A 600 W converter sits in a sealed tube under water and gives off some 50 W at full load, by estimate. This part carries it and takes the heat to an aluminium end cap that the sea cools.

Datum: the tube's axis, at mid-length.

1. Tube bore 104 mm. The cap's inner face is 68 mm from the datum.
2. The cap has two M4 threads 20 mm to each side and 22.5 mm below the axis, and a 3 mm pin on the centre line, 34 mm below it.
3. Converter: base 58 mm along the tube and 61 across, four M3 screws at ±24.1 and ±25.4 mm, centred on the datum.
4. A board of 104 x 90 mm stands 16 mm above the converter's seat, on four M3 posts at ±47 and ±22 mm. The upper half of the tube stays free for its leads.
5. Two M4 earth points.
6. It slides in with the cap. 150 a year.

Heat has to travel along the tube to one end, so the part is a solid bar with a foot, milled from 6061-T6 in one piece. A bolted-on foot would add a joint to the heat's path.

The bar is 62 x 12 mm and just covers the converter's 61 mm. From the converter's middle to the cap, 50 W raise it by 50 × 0.068 / (167 × 0.000744) = 27 K.

Its seat lies 28 mm below the axis. The board then stands 12 mm below the axis and the upper half stays free. The lower corners come to 50.6 mm from the axis, which leaves 1.4 mm to the bore.

The foot is 8 mm thick and rises 11 mm above the seat. That makes a contact face of 62 x 23 mm and puts both screws above the bar, where a driver reaches them.

The bar runs 52 mm past the datum to carry the board's far posts. One earth thread is in the seat, one in the far end.

CAD program (CadQuery, mm):

```python
"""Heat sink. A bar whose foot is screwed to the tether cap; it stands 1.4 clear of the tube. The origin is the tube's middle."""

import cadquery as cq

POWER_L = 156
END_SPIGOT = 10
SINK_W, SINK_T, SINK_FLAT, SINK_END, SINK_WALL, SINK_LIP = 62, 12, 28, 52, 8, 11
SINK_SCREWS, SINK_PIN, SINK_THREAD = [(s * 20, SINK_LIP / 2 - SINK_FLAT) for s in (1, -1)], (0, -SINK_FLAT - SINK_T / 2), 9.2
BRICK_SCREWS = [(a * 24.1, b * 25.4) for a in (-1, 1) for b in (-1, 1)]
EARTH_AT = (38, -14)
BOND_AT = (12, SINK_PIN[1])
SUPPLY_SCREWS = [(a * 47, b * 22) for a in (-1, 1) for b in (-1, 1)]
PITCH = {2: 0.4, 2.5: 0.45, 3: 0.5, 4: 0.7, 5: 0.8, 6: 1, 8: 1.25, 10: 1.5}
CLEAR = {2: 2.4, 2.5: 2.9, 3: 3.4, 4: 4.5, 5: 5.5, 6: 6.6}


def sink(body, plane, points, d, depth):
    """Flat-bottomed holes at the points; a negative depth runs against the plane's normal."""
    return body.copyWorkplane(plane).pushPoints(points).circle(d / 2).cutBlind(depth)


def tapped(body, plane, points, d, depth, spare=3):
    """A blind thread, with its core hole some pitches deeper."""
    body = sink(body, plane, points, d, depth)
    return sink(body, plane, points, round(d - PITCH[d], 2), depth + spare * PITCH[d])


SINK_FOOT = POWER_L / 2 - END_SPIGOT

foot = cq.Workplane("YZ", origin=(SINK_FOOT, 0, 0))
end = cq.Workplane("YZ", origin=(-SINK_END, 0, 0))
flat = cq.Workplane("XY", origin=(0, 0, -SINK_FLAT))

bar = (
    cq.Workplane("XZ")
    .polyline([
        (-SINK_END, -SINK_FLAT - SINK_T),
        (SINK_FOOT, -SINK_FLAT - SINK_T),
        (SINK_FOOT, -SINK_FLAT + SINK_LIP),
        (SINK_FOOT - SINK_WALL, -SINK_FLAT + SINK_LIP),
        (SINK_FOOT - SINK_WALL, -SINK_FLAT),
        (-SINK_END, -SINK_FLAT),
    ])
    .close()
    .extrude(SINK_W / 2, both=True)
)
bar = sink(bar, foot, SINK_SCREWS, CLEAR[4], -SINK_WALL)
bar = sink(bar, foot, [SINK_PIN], 3.1, -7)
bar = tapped(bar, end, [BOND_AT], 4, SINK_THREAD)
bar = sink(bar, flat, BRICK_SCREWS + SUPPLY_SCREWS, 3, -SINK_T)
bar = sink(bar, flat, [EARTH_AT], 4, -SINK_T)

result = bar
```
